Please design the rail that joins two legs across the end of our grinder's welded stand. The legs are 40 mm square and leave 616 mm between them.

Take the rail's middle as datum. The upper rails carry a steel deck, held by M6 screws at 170 mm either side, 11 mm in from the rail's outer face. The lower rails hold a floor sheet from below at the same places. A cover panel lies on the outer face of both, with M6 screws at 85 and 255 mm either side, 20 mm from the deck or floor face. At one end, four of these screws also hold a 38 kg console.

When a truck lifts the 170 kg machine, two rails may carry it all; take 835 N at the middle of one. The stand gets splashed. We need 240 a year, and one design should serve top and bottom.

Square tube, 40 x 40 x 3 mm in S235, matches the legs, so all faces come flush and the ends need only a straight saw cut at 616 mm. It is welded in and powder-coated with the frame.

The lifting load gives 835 x 616 / 4 = 129 N m. With a section modulus of about 4,700 mm³ that is 27 MPa, so the wall is chosen for its threads more than for strength: 3 mm holds three turns of M6, enough for sheet, deck and console screws without nuts inside a closed tube.

Two threads lie in the deck face, 9 mm off the middle, and four along the middle of the outer face. They are drilled after welding, when distortion no longer shifts them. The pattern is symmetrical end to end, so the same rail turned over serves as the lower one.

The model, in CadQuery:

```python
"""End rail."""

import cadquery as cq

SHEET = 2
TUB_X = 700
SCREW_INSET = 13
END_SCREWS = [170 * k - 255 for k in range(4)]
END_FIXINGS = (-170, 170)
TUBE, TUBE_WALL, TUBE_R = 40, 3, 4
FRAME_X = TUB_X - 2 * SHEET
RAIL_OFFSET = TUBE / 2 + SHEET - SCREW_INSET  # the deck's screws from a rail's middle


def square_tube(length):
    bore = TUBE - 2 * TUBE_WALL
    inside = cq.Workplane("XY").box(length, bore, bore).edges("|X").fillet(TUBE_R - TUBE_WALL)
    return cq.Workplane("XY").box(length, TUBE, TUBE).edges("|X").fillet(TUBE_R).cut(inside)


def rail(length, top_screws, side_screws):
    """Its outer face is -y."""
    return (
        square_tube(length)
        .copyWorkplane(cq.Workplane("XY", origin=(0, 0, TUBE / 2)))
        .pushPoints([(x, -RAIL_OFFSET) for x in top_screws])
        .circle(6 / 2)
        .cutBlind(-(TUBE_WALL + 1))
        .copyWorkplane(cq.Workplane("XZ", origin=(0, -TUBE / 2, 0)))
        .pushPoints([(x, 0) for x in side_screws])
        .circle(6 / 2)
        .cutBlind(-(TUBE_WALL + 1))
    )


def make_end_rail():
    return rail(FRAME_X - 2 * TUBE, END_FIXINGS, END_SCREWS)


result = make_end_rail()
```
